This part turns with a fuel float's arm and carries the electrical wiper over a fixed card. Origin: the pivot's axis; y along the arm's root; z up from the sensor's base.

- Pivot wire 2.5 mm, fitted from above. It bends at z 30.5 to run along y, straight from 5 to 20 mm out.
- Bearings: the lower one's top face at z 5.1; the upper one from z 20.5 to 23.5, 2.6 mm in radius, on a neck that comes from the card's side.
- Wiper 0.12 mm thick, on a face at z 9.5, with 1.5 mm holes at (-6.4, 14) and (-6.4, 20.3).
- Fixed stops at z 12.5 to 14.5 allow 100 degrees. They meet a wall whose outer end has corners at (7, 22.2) and (5.2, 22.2).
- The arm's weight brings 15 N mm.
- Static must drain from the arm to the wiper.
- Moving fuel, -40 to +80 C.
- 40,000 a year.

The arm's torque has to reach the wiper without slack, so I grip the wire away from its pivot, between 7 and 14 mm out. There 15 N mm is only about 1.5 N. The clip's throat is about 1.6 mm for a 2.5 mm wire, and a slot beneath gives the lips some 6 mm to flex. The wire enters from above, so one push threads the pivot and snaps the arm home.

The material is acetal, injection moulded and filled with carbon, so that charge can pass from the arm to the wiper.

The hub fills the space between the bearings with 0.3 mm of end play, which sets the wiper's height. A window cut into it makes room for the upper bearing. The paddle is 7 mm high and hollow, with walls near 2 mm; its outer wall meets both stops and a shorter wall on the other side clears the full stop.

Two 1.4 mm studs pass through the wiper and are heat-staked into 2.6 mm heads, which saves loose fasteners.

CAD program (CadQuery, mm):

```python
"""Wiper holder."""

import math

import cadquery as cq

DRAFT = 0.6
WALL = 2
EAR_R = 2.6
EAR_T = 3
EAR_Z = 20.5
END_PLAY = 0.3
HUB_R, HUB_Z, HUB_TOP, PADDLE_Z, PADDLE_H = 5, 5.4, 29.5, 9.5, 7
PADDLE_X0 = -8
PADDLE_X1, PADDLE_Y, STOP_WALL = 7, 22.2, 1.8
GRIP_Y0, GRIP_Y1, GRIP_DEPTH = 7, 14, 4.8
STUDS, STUD_D, STUD_HEAD = [(-6.4, 14), (-6.4, 20.3)], 1.4, (2.6, 0.7)
WIPER_T = 0.12
WIRE_D = 2.5
ARM_Z = 30.5


def span(u0, u1, v0, v1):
    """The corners of a rectangle."""
    return [(u0, v0), (u1, v0), (u1, v1), (u0, v1)]


def spread(length, angle=DRAFT):
    """How far a drafted wall leans over a length."""
    return length * math.tan(math.radians(angle))


def flared(plane, u0, u1, v0, v1, length):
    """A rectangular block that widens by the draft along its length."""
    s = spread(length)
    return (
        plane.polyline(span(u0, u1, v0, v1)).close()
        .workplane(offset=length)
        .polyline(span(u0 - s, u1 + s, v0 - s, v1 + s)).close()
        .loft(ruled=True)
    )


def paddle_hollow():
    """The coring between the paddle's walls; the short one passes the full stop, the outer one meets both stops."""
    return (
        cq.Workplane("XY", origin=(0, 0, PADDLE_Z + WALL))
        .polyline([(2, 4), (PADDLE_X1 - STOP_WALL, PADDLE_Y), (PADDLE_X0, PADDLE_Y), (PADDLE_X0, 16),
                   (PADDLE_X0 + STOP_WALL, 16), (PADDLE_X0 + WALL, 8.5), (-3.6, 4)])
        .close()
        .extrude(PADDLE_H - WALL)
    )


def wire_channel():
    """The holder's seat for the pivot, open at the front, and the slot for the wire's bend."""
    r = WIRE_D / 2 + 0.02
    front = HUB_R + 1

    def mouth(s):
        return [(-0.45 - s, 0), (-2 - s, -front), (2 + s, -front), (0.45 + s, 0)]

    # The draft is square to the slanted sides
    s = spread(EAR_Z) * math.hypot(2 - 0.45, front) / front
    opening = (
        cq.Workplane("XY")
        .polyline(mouth(s)).close()
        .workplane(offset=EAR_Z).polyline(mouth(0)).close()
        .workplane(offset=EAR_Z).polyline(mouth(s)).close()
        .loft(ruled=True)
    )
    bend = flared(cq.Workplane("XY", origin=(0, 0, ARM_Z - GRIP_DEPTH)),
                  -r - 0.02, r + 0.02, 0, GRIP_Y0, GRIP_DEPTH + 5)
    return cq.Workplane("XY").circle(r).extrude(ARM_Z + 5).union(opening).union(bend)


def ear_window():
    """The holder's room for the upper bearing ear."""
    height = EAR_T + END_PLAY + 0.2
    return (
        cq.Workplane("XY", origin=(0, 0, EAR_Z))
        .circle(EAR_R + 0.3).extrude(height)
        .polyline(span(-HUB_R, 0, -0.3, HUB_R)).close().extrude(height)
        .polyline(span(0, HUB_R, -1.4, HUB_R)).close().extrude(height)
    )


staked = True

# Hub and paddle
hub = (
    cq.Workplane("XZ")
    .polyline([(0, HUB_Z), (HUB_R - spread(PADDLE_Z - HUB_Z), HUB_Z), (HUB_R, PADDLE_Z),
               (HUB_R - spread(HUB_TOP - PADDLE_Z, 2), HUB_TOP), (0, HUB_TOP)])
    .close()
    .revolve(360, (0, 0, 0), (0, 1, 0))
)
paddle = (
    cq.Workplane("XY", origin=(0, 0, PADDLE_Z))
    .polyline([(3.5, 0), (PADDLE_X1, PADDLE_Y), (PADDLE_X0, PADDLE_Y), (PADDLE_X0, 8), (-4, 0)])
    .close()
    .extrude(PADDLE_H, taper=DRAFT)
)
holder = hub.union(paddle).cut(paddle_hollow())

# Clip that grips the float arm, with a lead-in
clip = flared(cq.Workplane("XZ", origin=(0, GRIP_Y1, ARM_Z)), -2.4, 2.4, -GRIP_DEPTH - 1.5, 2.1, GRIP_Y1)
grip = (
    cq.Workplane("XZ", origin=(0, GRIP_Y1, ARM_Z))
    .circle(WIRE_D / 2).extrude(GRIP_Y1 - GRIP_Y0)
    .polyline([(-1.1, -GRIP_DEPTH), (1.1, -GRIP_DEPTH), (0.8, 1.2), (1.6, 2.4), (-1.6, 2.4), (-0.8, 1.2)])
    .close()
    .extrude(GRIP_Y1 - GRIP_Y0)
)
holder = holder.union(clip).cut(grip).cut(ear_window()).cut(wire_channel())

# Studs, heat-staked over the wiper
head_d, head_h = STUD_HEAD
stud_h = WIPER_T + (0 if staked else head_h * (head_d / STUD_D) ** 2)
holder = holder.union(
    cq.Workplane("XY", origin=(0, 0, PADDLE_Z)).pushPoints(STUDS).circle(STUD_D / 2).extrude(-stud_h)
)
if staked:
    holder = holder.union(
        cq.Workplane("XY", origin=(0, 0, PADDLE_Z - WIPER_T)).pushPoints(STUDS).circle(head_d / 2).extrude(-head_h)
    )

result = holder
```
